A small brushed motor drives a crown gear through this pinion. Distances are from the front face of the motor's can, along its shaft.
- The shaft is 2 mm, knurled, and ends at 7.1 mm. A bearing boss round it reaches 1.3 mm.
- The crown gear is nylon with 32 teeth, for module 0.5 and 20°. Its axis crosses the shaft's at right angles, 15.75 mm out, and its teeth lie between 6.6 and 7.95 mm. The reduction is 2.91:1.
- Another gear's rim passes in front of the shaft at 8.4 mm.
- The pinion must stay on without glue and find its own depth when pushed home.
- 9,600 rpm free, 0.0026 N m stalled.
- We need 20,000 a year.

Thirty-two teeth at 2.91:1 call for 11 here. The crown's teeth reach to 7.95 mm but the shaft stops at 7.1, so the pinion has to overhang the shaft's end. That suggests a blind bore. Its floor is 0.9 mm thick and meets the shaft's end, which puts the pinion's tip at 8.0 mm every time: past the crown's teeth and short of the passing rim.

It is 5.5 mm long, so it starts at 2.5 mm, clear of the motor's boss, and grips about 4 mm of shaft. The bore is 1.94 mm, a press of 0.06 mm or 3% on the shaft, with a 0.3 mm lead-in. About 1 mm of wall is left under the tooth roots to hold that press.

Moulded acetal suits the fast mesh with nylon. Teeth and bore form in the same half of the mould, and the closed end leaves room for the gate.

The model, in FreeCAD:

```python
"""Motor pinion. It is pressed on until the shaft's end meets the floor of its bore.

z runs along the shaft, away from the motor; z = 0 is the open end, 2.5 mm in front of the can.
"""

import math
import FreeCAD as App
import Part
from FreeCAD import Vector

PIN_D = 2
PIN_PRESS = 0.06
LEAD_IN = 0.3
MODULE = 0.5
PRESSURE_ANGLE = 20
PINION_TEETH = 11
PINION_FORM = (1, 1.45, 0)
PINION_L = 5.5
PINION_FLOOR = 0.9


def polar(radius, radians):
    return Vector(radius * math.cos(radians), radius * math.sin(radians), 0)


def lead_in(diameter):
    """Both radii and the depth of the lead-in of a hole of that diameter."""
    return diameter / 2 + LEAD_IN, diameter / 2, LEAD_IN


def involute(radians):
    return math.tan(radians) - radians


def half_tooth_angle(teeth, shift, radius, thinning=0):
    """Half the angle that a spur tooth takes up at that radius."""
    alpha = math.radians(PRESSURE_ANGLE)
    base = MODULE * teeth / 2 * math.cos(alpha)
    thickness = MODULE * (math.pi / 2 + 2 * shift * math.tan(alpha)) - thinning
    return thickness / (MODULE * teeth) + involute(alpha) - involute(math.acos(min(base / radius, 1)))


def spur(teeth, shift, form):
    """Outline of an involute spur gear with a tooth on +x."""
    pitch, (addendum, dedendum, thinning) = MODULE * teeth / 2, form
    root, tip = pitch + MODULE * (shift - dedendum), pitch + MODULE * (shift + addendum)
    start = max(root, pitch * math.cos(math.radians(PRESSURE_ANGLE)))
    flank = [(r, half_tooth_angle(teeth, shift, r, thinning)) for r in (start, (start + tip) / 2, tip)]
    step = 2 * math.pi / teeth
    foot = root if start > root + 0.05 else start
    edges = []
    for k in range(teeth):
        middle = k * step
        rising = [polar(r, middle - a) for r, a in flank]
        falling = [polar(r, middle + a) for r, a in reversed(flank)]
        foot_in = polar(foot, middle - flank[0][1])
        foot_out = polar(foot, middle + flank[0][1])
        next_foot = polar(foot, middle + step - flank[0][1])
        if foot < start:
            edges.append(Part.LineSegment(foot_in, rising[0]).toShape())
        edges.append(Part.Arc(*rising).toShape())
        edges.append(Part.LineSegment(rising[-1], falling[0]).toShape())
        edges.append(Part.Arc(*falling).toShape())
        if foot < start:
            edges.append(Part.LineSegment(falling[-1], foot_out).toShape())
        edges.append(Part.LineSegment(foot_out, next_foot).toShape())
    return Part.Face(Part.Wire(edges))


pinion = spur(PINION_TEETH, 0, PINION_FORM).extrude(Vector(0, 0, PINION_L))
pinion = pinion.cut(Part.makeCylinder((PIN_D - PIN_PRESS) / 2, PINION_L - PINION_FLOOR))
pinion = pinion.cut(Part.makeCone(*lead_in(PIN_D - PIN_PRESS)))

result = pinion
Part.show(result)
```
